At each end of the feeding robot a sprung bar has to feel people and cattle before anything hard reaches them. I need the bar itself, 120 a year.

It is carried by two levers, 1,010 mm apart. Each ends in a tang, 10 × 15.8 mm and 40 mm long, pointing outward and 10° down. The tangs' shoulders, my datum, are 957 mm above the floor. The control cabinet's knobs stand 182 mm ahead of the datum, well above it. After first touch the robot needs about 90 mm to stop, so the bar has to lead the knobs by more than that. It should meet an adult at thigh height, around 700 mm.

A light push trips the switches, so keep it light. It must also take a 300 N shove in the middle without staying bent. Expect washing, manure and curious cattle.

A single bent tube has no edges or joints where people touch it. I use stainless 304, 22 × 1.5 mm. Its 19 mm bore takes the tangs, whose diagonal is 18.7 mm, so the levers plug in and are welded. The flat tangs leave the tube's ends open at both sides, and washing water that runs in would stand in the cross bar, the tube's lowest part. A 6 mm drain hole in its underside, just inside each lower bend, lets it out. A 300 N shove in the middle bends the bar by only 150 × 135 = 20 N m there.

Each leg runs 185 mm straight out from the shoulder, then turns down and outward for 245 mm, seen from the side, to the cross bar. The bar's front is then 297 mm ahead of the datum and leads the knobs by 115 mm, more than the 90 mm needed. Its centre is about 700 mm above the floor.

A bar only as wide as its levers is too narrow. It reaches 516 mm to each side of the robot's middle, but the cross conveyor's steel carrier reaches 675 mm and the roller motor 737 mm, so they can strike someone beside the bar without tripping it. So the legs splay on their way down, each toward a corner 385 mm further out than its lever. The bend rounds that corner off, and the bar reaches 740 mm to each side, 1,480 mm overall. Its 2,470 mm of tube weigh 1.9 kg, 0.5 kg more than the narrow bar.

With 300 N in the middle, the bar takes at most 300 × 1,010 / 4 = 76 N m; over 464 mm³ that is 163 MPa, below the yield of 304.

All four bends have the same 66 mm radius, three times the diameter, so one bending tool does them. At least 180 mm of straight tube between bends gives the clamp its grip.

The model, in build123d:

```python
"""Bumper bow.

x runs across the robot, z outward along the tangs, and y upward, square to them.
The tangs' shoulders lie at z = 195.
"""

import math
from build123d import *

NOSE_Z = 1410
KNEE_Z = 790
APRON_Y = 113
NOSE_LEAN = math.atan2(APRON_Y, NOSE_Z - KNEE_Z)
BUMPER_X = 505
BOW_D, BOW_WALL, BOW_R, BOW_U, BOW_REACH, BOW_DROP, BOW_RAKE = 22, 1.5, 66, 195, 185, 245, math.radians(25)
BOW_SPLAY = 385  # to the lower corners; their bends bring the bar's reach to 740 on each side
DRAIN_D, DRAIN_X = 6, 640
CUT = Mode.SUBTRACT
X = Vector(1, 0, 0)
Z = Vector(0, 0, 1)


def ring_section(outer, inner):
    with BuildSketch() as section:
        Circle(outer / 2)
        Circle(inner / 2, mode=CUT)
    return section.sketch


def rounded_path(points, radius):
    """For each corner of a path in space: where its bend begins, its middle, and where it ends."""
    bends = []
    for before, corner, after in zip(points, points[1:], points[2:]):
        a, b = (corner - before).normalized(), (after - corner).normalized()
        half = math.radians(a.get_angle(b)) / 2
        back = radius * math.tan(half)
        bends.append((corner - a * back, corner + (b - a).normalized() * radius * (1 / math.cos(half) - 1), corner + b * back))
    return bends


def bow_corners():
    """The corners of the bow's centre line, from one shoulder to the other; its legs rake outward and splay."""
    down = Vector(0, -math.cos(NOSE_LEAN + BOW_RAKE), math.sin(NOSE_LEAN + BOW_RAKE)) * BOW_DROP
    leg = [Z * BOW_U, Z * (BOW_U + BOW_REACH), Z * (BOW_U + BOW_REACH) + down + X * BOW_SPLAY]
    return [*(Vector(-BUMPER_X - p.X, p.Y, p.Z) for p in leg), *(p + X * BUMPER_X for p in leg[::-1])]


points = bow_corners()
with BuildPart() as bow:
    with BuildLine() as path:
        last = points[0]
        for bend in rounded_path(points, BOW_R):
            Line(last, bend[0])
            ThreePointArc(*bend)
            last = bend[2]
        Line(last, points[-1])
    sweep(Pos(points[0]) * ring_section(BOW_D, BOW_D - 2 * BOW_WALL), path.wire())
    middle = (points[2] + points[3]) / 2
    plumb = Vector(0, -math.cos(NOSE_LEAN), math.sin(NOSE_LEAN))  # straight down on the robot
    with Locations(*[Plane(middle + X * x, x_dir=X, z_dir=plumb).location for x in (-DRAIN_X, DRAIN_X)]):
        Cylinder(DRAIN_D / 2, BOW_D, align=(Align.CENTER, Align.CENTER, Align.MIN), mode=CUT)  # drains the cross bar

result = bow.part
```
